Sleeved wires, 7 mm thick as a bundle, leave a robot's hollow roll shaft sideways through a drilled hole, and they rub on its edges as the shaft turns by ±175°. Design the piece that protects them. The shaft is 90 mm outside and 56 inside; the hole is 32 across, square to the shaft's axis and 74 mm from its flange face. Inside, the piece may stand up to 2 mm into the bore, and outside up to 8 mm above the shaft. It works dry, at up to 60 °C, and carries no load but the wires. Yearly need: 100.

What matters here is the edge radius at both ends of the hole. The outer lip is rounded to 6 mm, with 21.7 mm clear at the narrowest point, three times the bundle. The inner end is rounded to 4 mm through the full 90°, as the wires come in along the shaft and turn there. A full 8 mm radius doesn't fit in the 5 mm wall, and a flare of that radius through only 32° would leave the other 58° to a sharp edge, just where the wires bend. The outer edge of the 1 mm step beside it is rounded to 0.5 mm.

The body is 31.7 mm across, 0.15 mm smaller than the hole all round, which leaves room for epoxy. A collar 2.5 mm wider on the radius stops it from falling in. The collar's underside is cut to the shaft's 90 mm curve, so it sits like a saddle and can't turn. The inner end follows a 54 mm cylinder and stands up to 1 mm proud of the bore, so the wires meet nylon before the steel edge.

Those crossing curves would need several set-ups on a mill, and a mould doesn't pay at 100 a year. Sintered PA12 gives them in one step, and is tough enough for wires. It comes out of the powder grainy, though, which would wear their sleeve, so the piece must be vapour-smoothed afterwards.

The model, in CadQuery:

```python
"""Window liner. Rounds the roll shaft's window for the wrist's wires.

The origin lies on the hole's axis, level with the shaft's outside; z points out of the shaft, whose axis runs along y.
"""

from math import hypot
import cadquery as cq

ROLL_SHAFT, ROLL_BORE, ROLL_SHAFT_LENGTH, WIRE_WINDOW = 90, 56, 112, (-618, 32)


def drum(d):
    """A cylinder along the shaft's axis."""
    return cq.Workplane("XZ", origin=(0, 0, -ROLL_SHAFT / 2)).circle(d / 2).extrude(ROLL_SHAFT_LENGTH / 2, both=True)


r = WIRE_WINDOW[1] / 2 - 0.15

collar = (
    cq.Workplane("XZ")
    .polyline([(r, -5), (r + 2.5, -5), (r + 2.5, 0), (r, 0)])
    .close()
    .revolve(360, (0, 0), (0, 1))
    .cut(drum(ROLL_SHAFT))  # the collar sits on the shaft like a saddle
)

body = (
    cq.Workplane("XZ")
    .moveTo(r, 0)
    .lineTo(r + 2.5, 0)
    .lineTo(r + 2.5, 1)
    .radiusArc((r + 1.5, 2), -1)
    .lineTo(r + 1, 2)
    .radiusArc((r - 5, -4), -6)
    .lineTo(r - 5, -24)
    .lineTo(r, -24)
    .close()
    .revolve(360, (0, 0), (0, 1))
    .cut(drum(ROLL_BORE - 2))
)


def on_wall(edge, wall):
    """Whether an edge runs around the inner end at the wall's radius."""
    p = edge.positionAt(0.5)
    return p.z < -17 and abs(hypot(p.x, p.y) - wall) < 0.1


for wall, size in ((r - 5, 4), (r, 0.5)):  # rounds the inner end's two edges, where the wires come in
    body = body.edges().filter(lambda e: on_wall(e, wall)).fillet(size)

result = collar.union(body)
```
